Below a mower's floor the blades throw wet clippings; above it is a well with guide rods that must stay clean. A round motor cup slides up and down through a hole in that floor, 40 mm in all. Close the gap round it.

Heights are from the floor's underside.
- Floor: 3 mm thick, with a plain 68 mm hole.
- Cup: on the hole's axis. Where it passes the underside its diameter varies from 61.0 mm at the top of its travel to 61.8 at the bottom. Its lower end rises as far as -2.4.
- Below, a collar on the cup comes up to -2.6. Above, bosses come down to +4.5.
- A drain hole in the floor begins 36 mm from the axis and must stay open.

The cup is moved by hand, so drag must be low. One per mower, 20,000 a year.

A lip has to follow a cup whose diameter changes by 0.8 mm, in water and grass juice. EPDM stands that and the weather. The ring is pressed in a mould and stripped off, since rubber stretches over its own groove.

The groove is 3 mm wide and 68 mm at its root, so the ring snaps onto the edge of the floor and needs no screws. Its flanges are 1.2 mm thick and reach a radius of 35.5. They stay within the room above and below, and clear of the drain.

The lip has a 60.4 mm bore, so the cup pushes it out by 0.3 to 0.7 mm on the radius over the whole travel: always touching, never tight. It is a skirt 0.6 mm thick, whose edge lies at the bottom, at -1.2, where it scrapes clippings off before they enter. The cup's lower end stops 1.2 mm short of passing it.

The skirt keeps the drag low. A lip only 1.8 mm long, 0.8 mm thick at its edge, on a ring that fills the hole would be squeezed, not bent: 0.7 mm in 3.8 mm of rubber of about 4 MPa gives 0.7 MPa, some 110 N on the 150 mm² of its edge, and about 55 N of drag at a friction of 0.5. The skirt hangs from the ring's inside at +3 and leans in, so it has 4.5 mm of length to bend. The ring behind it is only 1.2 mm thick, which leaves a pocket 2 mm wide at its mouth for the 0.7 mm. To bend the skirt that far takes some 0.4 N all round, and to stretch it as much again: 0.8 N, and some 0.4 N of drag at the same friction. The pocket opens downward, so it drains.

The part in build123d (millimetres):

```python
"""Cup wiper. It sits on the edge of the hole in the tub's floor; its lip scrapes the motor cup and shuts the well.

Here z is measured from the ground: the floor's underside lies at z = 96.
"""

import math
from build123d import *

WALL = 3.0
WIPER_HOLE = 68.0
WIPER_LIP = 60.4
FRONT_FLOOR_Z = 96.0


def corners_of(corners):
    """Each corner with its radius, the ways to its neighbours, and +1 if it points outward."""
    points = [Vector(c[0], c[1]) for c in corners]
    area = sum(a.cross(b).Z for a, b in zip(points, points[1:] + points[:1]))
    for k, point in enumerate(points):
        back, on = (points[k - 1] - point).normalized(), (points[(k + 1) % len(points)] - point).normalized()
        yield point, (*corners[k], 0)[2], back, on, math.copysign(1, on.cross(back).Z * area)


def outline(corners):
    """The sketch of an outline with rounded corners."""
    bends = []
    for point, radius, back, on, _ in corners_of(corners):
        half = math.radians(back.get_angle(on)) / 2
        reach = radius / math.tan(half)
        bends.append((point + back * reach, point + (back + on).normalized() * (radius / math.sin(half) - radius), point + on * reach))
    edges = []
    for (start, middle, end), following in zip(bends, bends[1:] + bends[:1]):
        if (end - start).length > 1e-6:
            edges.append(Edge.make_three_point_arc(start, middle, end))
        if (following[0] - end).length > 1e-6:
            edges.append(Edge.make_line(end, following[0]))
    face = Face(Wire(edges))
    return face if face.normal_at().Z > 0 else -face


def turned(profile):
    """Revolves a half section of (r, z, corner radius) about z."""
    return Solid.revolve(outline(profile).moved(Plane.XZ.location), 360, Axis.Z)


hole, lip, under, over = WIPER_HOLE / 2, WIPER_LIP / 2, FRONT_FLOOR_Z, FRONT_FLOOR_Z + WALL
with BuildPart() as wiper:
    add(
        turned([
            # The skirt, 0.6 thick, and the pocket into which it bends
            (lip, under - 1.2), (lip + 0.64, under - 1.2), (hole - 1.6, over, 0.15), (hole - 1.2, over, 0.15), (hole - 1.2, under - 1.2),
            # The ring, with the groove for the floor's edge
            (hole + 1.5, under - 1.2), (hole + 1.5, under), (hole, under), (hole, over), (hole + 1.5, over),
            (hole + 1.5, over + 1.2), (hole - 1.8, over + 1.2),
        ])
    )

result = wiper.part
```
